This is the upper case of a mains bench centrifuge, with the rotor's chamber in it. From the rotor axis (y rearward) and the bench, in mm:
- Lower case: seam from height 15 at y −35 to 58 at y 85, 145 × 200 in plan, with a lip 2 high and 1.15 thick, 1.45 in from the outside; 3.5 mm screws come up at (±42, −32, 28) and (±54, 107, 62).
- Loaded rotor: sweeps radius 58.8, swings about 1 more, tube tips down to height 58.
- Motor: its rubber cover grips a 62 hole with a 2.5 thick edge, top at 45.5.
- Lid: 3 × 14 pins at y 85, height 97.5, fitted from below; arms at x ±15.4, opening 53°. A spring on each pin pushes it open. Its latch prongs, 16.5 wide over both, reach down through the deck to height 58, with their backs at y −65.32 in the deck.
- Release button: 2.8 trunnions at y −68.5, height 55, pushed by an 11 N spring.
- Brackets screwed on from below: (±15, −58.5, 34.5) and (±34, 87, 88).

It is wiped with 70% ethanol. Up to 9.6 ml may leak into the chamber. We build 5,000 a year.

The chamber, deck and hinge supports become one moulding in flame-retardant ABS, with a 2.5 mm wall. It parts along the seam.

The bowl has a 61.7 mm radius at its floor and 1.5° of draft, so it is about 62.3 mm where the tube tips pass: 3.5 mm of gap, of which the swing takes about 1. A 6 mm radius at the floor makes it easy to wipe. The motor opening sits on a ring raised 2.5 mm, and the floor round it holds about 14 ml, more than all the tubes.

Saddles for the hinge pins open downward, so the core forms them and the pins go in from below. Two ribs in front of them stop the lid at 53°. The upper halves of the button's bearings stand in the front window, which is the only feature that needs a slide. Bosses for the brackets and case screws are cored with pilot holes.

The slot in the deck has its rear edge at y −64.9, which leaves a gap of 0.4 mm behind the lid's prongs. An edge at y −65.3 would clear them by only 0.04 mm, 150 mm from the hinge, where two mouldings can differ by a few tenths: some lids would jam before they latch.

The part in CadQuery (millimetres):

```python
"""Housing."""

import cadquery as cq
from math import cos, radians, sin, tan

DRAFT, RIB_DRAFT = 1.5, 0.6
REACH = 170  # cutting forms reach this far out, well past the case
REAR_Y, REAR_LEAN = 123, 4.5
STATIONS = [(0, -77, 2.5, 16), (24, -76, 4.5, 20), (46, -71, 9, 28), (62, -58, 10, 32), (70.5, -36, 6, 28),
            (72.5, -8, 4, 18), (70.5, 22, 5, 9), (68, 55, 9, 5), (68, 88, 9, 4.5), (69, REAR_Y, 9, REAR_LEAN)]
SEAM_FRONT, SEAM_REAR = (-35, 15), (85, 58)  # y, z at the ends of the seam's sweep
WALL = 2.5
RIB = 1.6
LIP_IN = 1.45
LIP_H = 2
LIP_PLAY = 0.15
FOOT_H = 6
DECK_R, DECK_APEX = 920, (121, 86.2)  # y, z
HUMP_R, HUMP_TOP, HUMP_TILT, HUMP_EDGE = 99, (78, 107), 2.5, 4
SCOOP_R, SCOOP_Y, SCOOP_LEAN, SCOOP_BLEND, DECK_EDGE = 120, -44.5, 8, 4, 1.5
BOWL_R, BOWL_Z, BOWL_BLEND = 61.7, 43, 6  # radius at the floor
RING_R, RING_H, WELL_R = 40, 2.5, 31
SCREW = 2.9
CASE_SCREW = 3.5
PILOT = 0.8
CASE_POSTS = [(-42, -32, 28), (42, -32, 28), (-54, 107, 62), (54, 107, 62)]  # x, y, z where post and boss meet
HINGE_Y, HINGE_Z, LID_OPEN = 85, 97.5, 53
ARM_X = 15.4
SLOT_W, SLOT_Z, SLOT_END = 6, 91, 91
HINGE_PIN_D, HINGE_PIN_L, PIN_PLAY = 3, 14, 0.2
SADDLE_X = (-8.7, 3.5)  # from the middle of each arm
TAIL_L = 16.5
TAIL_R = 2
TAIL_ANGLE = 27
COIL_WIRE = 0.6
COIL_R = 2.15
FIXED_LEG_ANGLE = 10
KEEPER_Z = 88
KEEPER_SCREWS = [(-34, 87), (34, 87)]
LATCH_SLOT_W, LATCH_SLOT_Y = 19, (-70.8, -64.9)  # the rear edge clears the lid's prongs by 0.4
WINDOW_W, WINDOW_Z, PAD_Y = 21.2, (47.2, 64), -64.8
PIVOT_Y = -68.5
PIVOT_Z = 55
TRUNNION_D, BEARING_W, BEARING_D, BEARING_Z = 2.8, 2, 6, (54.7, 57.7)  # split bearings: the housing above, the carrier below
SPRING_Z = 51.3
PEG_D = 2.9
PEG_L = 2
CARRIER_Z = 34.5
CARRIER_SCREWS = [(-15, -58.5), (15, -58.5)]


def slope(degrees):
    return tan(radians(degrees))


def block(x, y, w, d, z0, z1, draft=RIB_DRAFT):
    """A rib, pad or pocket that is w x d at z0 and widens toward z1."""
    grow = 2 * abs(z1 - z0) * slope(draft)
    return (cq.Workplane("XY", origin=(x, y, z0)).rect(w, d)
            .workplane(offset=z1 - z0).rect(w + grow, d + grow).loft(ruled=True))


def post(x, y, d, z0, z1, draft=RIB_DRAFT):
    """A boss or bore that is d across at z0 and widens toward z1."""
    height = abs(z1 - z0)
    return cq.Workplane(obj=cq.Solid.makeCone(d / 2, d / 2 + height * slope(draft), height,
                                              cq.Vector(x, y, z0), cq.Vector(0, 0, z1 - z0)))


def pilot_hole(x, y, screw, mouth, floor):
    return post(x, y, PILOT * screw, mouth, floor, -RIB_DRAFT)


def turned(*points):
    """A body of revolution about z; a third number rounds that corner."""
    section = cq.Sketch().polygon([p[:2] for p in (*points, points[0])])
    for r, z, radius in (p for p in points if len(p) > 2):
        section = section.vertices(cq.selectors.NearestToPointSelector((r, z, 0))).fillet(radius).reset()
    return cq.Workplane("XZ").placeSketch(section).revolve(360, (0, 0), (0, 1))


def seam_z(y):
    t = min(max((y - SEAM_FRONT[0]) / (SEAM_REAR[0] - SEAM_FRONT[0]), 0), 1)
    return SEAM_FRONT[1] + (SEAM_REAR[1] - SEAM_FRONT[1]) * t * t * (3 - 2 * t)


def skirt(half, inset, z0, z1):
    """A round-nosed body with a flat back. Its wall passes through each (x, y, z) of the half outline and leans in by its angle."""
    rows = [(-x, *rest) for x, *rest in half[:0:-1]] + half
    spots = [cq.Vector(row[0], row[1], 0) for row in rows]
    inward = [cq.Vector(1, -1, 0),
              *(cq.Vector(0, 0, 1).cross(b - a).normalized() for a, b in zip(spots, spots[2:])),
              cq.Vector(-1, -1, 0)]
    runs = [0.0]
    for a, b in zip(spots, spots[1:]):
        runs.append(runs[-1] + (b - a).Length)
    outlines = []
    for level in (z0, z1):
        points = [cq.Vector(x, y, level) + way * (inset + (level - z) * slope(lean))
                  for (x, y, z, lean), way in zip(rows, inward)]
        outlines.append(cq.Wire.assembleEdges([cq.Edge.makeSpline(points, parameters=runs),
                                               cq.Edge.makeLine(points[-1], points[0])]))
    return cq.Workplane(obj=cq.Solid.makeLoft(outlines, True))


def lip_wall(inset, lean):
    return (skirt([(x, y, seam_z(y), lean) for x, y, *_ in STATIONS], inset, 0, 70)
            .edges().filter(lambda e: e.BoundingBox().zlen > 1).fillet(HUMP_EDGE - inset))


def below_seam(lift=0):
    (y0, z0), (y1, z1) = SEAM_FRONT, SEAM_REAR
    return (cq.Workplane("YZ", origin=(0, 0, lift))
            .bezier([SEAM_FRONT, (y0 + (y1 - y0) / 3, z0), (y1 - (y1 - y0) / 3, z1), SEAM_REAR])
            .lineTo(REACH, z1).lineTo(REACH, -REACH).lineTo(-REACH, -REACH).lineTo(-REACH, z0).close()
            .extrude(REACH, both=True))


def hump(inset):
    return (cq.Workplane("XZ", origin=(0, HUMP_TOP[0], HUMP_TOP[1] - HUMP_R))
            .cylinder(3 * REACH, HUMP_R - inset)
            .rotate((0, *HUMP_TOP), (1, *HUMP_TOP), -HUMP_TILT))


def scoop(deeper, wider):
    """The room over the deck and before the hump's face."""
    deck = (cq.Workplane("YZ", origin=(0, DECK_APEX[0], DECK_APEX[1] - DECK_R))
            .cylinder(2 * REACH, DECK_R - deeper))
    return (post(0, SCOOP_Y, 2 * (SCOOP_R + wider - SLOT_Z * slope(SCOOP_LEAN)), 0, REACH, SCOOP_LEAN)
            .rotate((0, SCOOP_Y, 0), (0, SCOOP_Y, 1), -90)
            .cut(deck)
            .faces("%CYLINDER").edges().fillet(SCOOP_BLEND + wider))


def housing_form(inset):
    """The housing as a solid body, or the room inside it."""
    body = (skirt([(x, y, seam_z(y), lean) for x, y, lean, _ in STATIONS], inset, FOOT_H - inset, 120)
            .intersect(hump(inset))
            .edges("not <Z").fillet(HUMP_EDGE - inset))
    room = scoop(inset, inset)
    form = body.cut(room)
    if inset < DECK_EDGE / 2:
        skins = [body.shells().val(), room.shells().val()]

        def on_rim(edge):
            """Whether the scoop breaks through the body's skin here."""
            middle = cq.Vertex.makeVertex(*edge.positionAt(0.5).toTuple())
            return all(middle.distance(skin) < 0.01 for skin in skins)

        form = form.edges().filter(on_rim).fillet(DECK_EDGE - inset)
    return form


def bowl(outset):
    """The rotor's chamber; a raised ring in its floor keeps spills from the motor."""
    r, z, ring = BOWL_R + outset, BOWL_Z - outset, RING_R - outset * slope(22.5)
    return turned((0, z + RING_H), (ring, z + RING_H), (ring + RING_H, z), (r, z, BOWL_BLEND + outset),
                  (r + (SLOT_Z - z) * slope(DRAFT), SLOT_Z), (0, SLOT_Z))


def saddle(x, y, z, pin, length):
    """A seat for a pin along x, open downward."""
    r = (pin + PIN_PLAY) / 2
    foot = r + 10 * slope(RIB_DRAFT)
    return (cq.Workplane("YZ", origin=(x, y, z))
            .moveTo(r, 0).threePointArc((0, r), (-r, 0)).lineTo(-foot, -10).lineTo(foot, -10).close()
            .extrude(length / 2, both=True))


def facing_front(form):
    """Turns a form's z to the front and its y upward."""
    return form.rotate((0, 0, 0), (1, 0, 0), 90)


def window(depth):
    """The button's window, from the spring's pad forward."""
    return facing_front(block(0, sum(WINDOW_Z) / 2, WINDOW_W, WINDOW_Z[1] - WINDOW_Z[0], -PAD_Y, depth - PAD_Y))


def bearing_cap(side):
    """The upper half of a trunnion's bearing, in the corner of the latch box."""
    return facing_front(block(side * WINDOW_W / 2, sum(BEARING_Z) / 2, 2 * BEARING_W - 0.1, BEARING_Z[1] - BEARING_Z[0],
                              BEARING_D / 2 - PIVOT_Y, -PAD_Y - 0.5))


def hinge_slot(x):
    return block(x, SLOT_END - 12, SLOT_W - 0.3, 24, SLOT_Z, HUMP_TOP[1] + 2)


def latch_slot():
    return block(0, sum(LATCH_SLOT_Y) / 2, LATCH_SLOT_W, LATCH_SLOT_Y[1] - LATCH_SLOT_Y[0], WINDOW_Z[1] - 1, WINDOW_Z[1] + 6)


stop_y = HINGE_Y - TAIL_L * sin(radians(LID_OPEN - TAIL_ANGLE)) - TAIL_R
leg_z = HINGE_Z + (COIL_R + COIL_WIRE / 2) / cos(radians(FIXED_LEG_ANGLE)) - 9 * slope(FIXED_LEG_ANGLE)
bosses = [*[(x, y, z, BOWL_Z if y < 0 else HINGE_Z, CASE_SCREW) for x, y, z in CASE_POSTS],
          *[(x, y, CARRIER_Z, BOWL_Z + BOWL_BLEND, SCREW) for x, y in CARRIER_SCREWS],
          *[(x, y, KEEPER_Z, HUMP_TOP[1], SCREW) for x, y in KEEPER_SCREWS]]

inside = bowl(WALL)
for x, y, z0, z1, screw in bosses:
    inside = inside.union(post(x, y, 2.1 * screw, z0, z1).cut(pilot_hole(x, y, screw, z0, z1)))
inside = inside.union(block(0, PIVOT_Y, WINDOW_W + 2 * RIB + 0.4, 14, WINDOW_Z[0] + 0.6, WINDOW_Z[1] + 6))  # latch box
for x in (-ARM_X, ARM_X):
    for dx in SADDLE_X:
        inside = inside.union(block(x + dx, HINGE_Y - 1, RIB, 26, KEEPER_Z, HUMP_TOP[1]))
    inside = inside.union(block(x + sum(SADDLE_X) / 2, HINGE_Y + 10, SADDLE_X[1] - SADDLE_X[0], 2, leg_z, HUMP_TOP[1]))  # takes the spring's leg
    inside = inside.union(block(x, stop_y - 1, SLOT_W - 1, 2, HINGE_Z - TAIL_L, KEEPER_Z))  # lid stop
inside = inside.intersect(housing_form(WALL / 2))

housing = (
    housing_form(0)
    .cut(housing_form(WALL))
    .cut(below_seam())
    .cut(lip_wall(LIP_IN - LIP_PLAY, 1).intersect(below_seam(LIP_H + 2 * LIP_PLAY)))
    .union(inside)
    .cut(bowl(0))
    .cut(post(0, 0, 2 * WELL_R, BOWL_Z + RING_H, BOWL_Z - WALL))
    .cut(window(15))
    .cut(latch_slot())
)
for side in (-1, 1):
    housing = housing.union(bearing_cap(side).cut(saddle(0, PIVOT_Y, PIVOT_Z, TRUNNION_D, WINDOW_W + 1)))
housing = housing.union(facing_front(post(0, SPRING_Z, PEG_D, PEG_L - PAD_Y, -PAD_Y, 3)))
for x in (-ARM_X, ARM_X):
    housing = (housing.cut(hinge_slot(x))
               .cut(saddle(x + sum(SADDLE_X) / 2, HINGE_Y, HINGE_Z, HINGE_PIN_D, HINGE_PIN_L + 2)))

result = housing
```
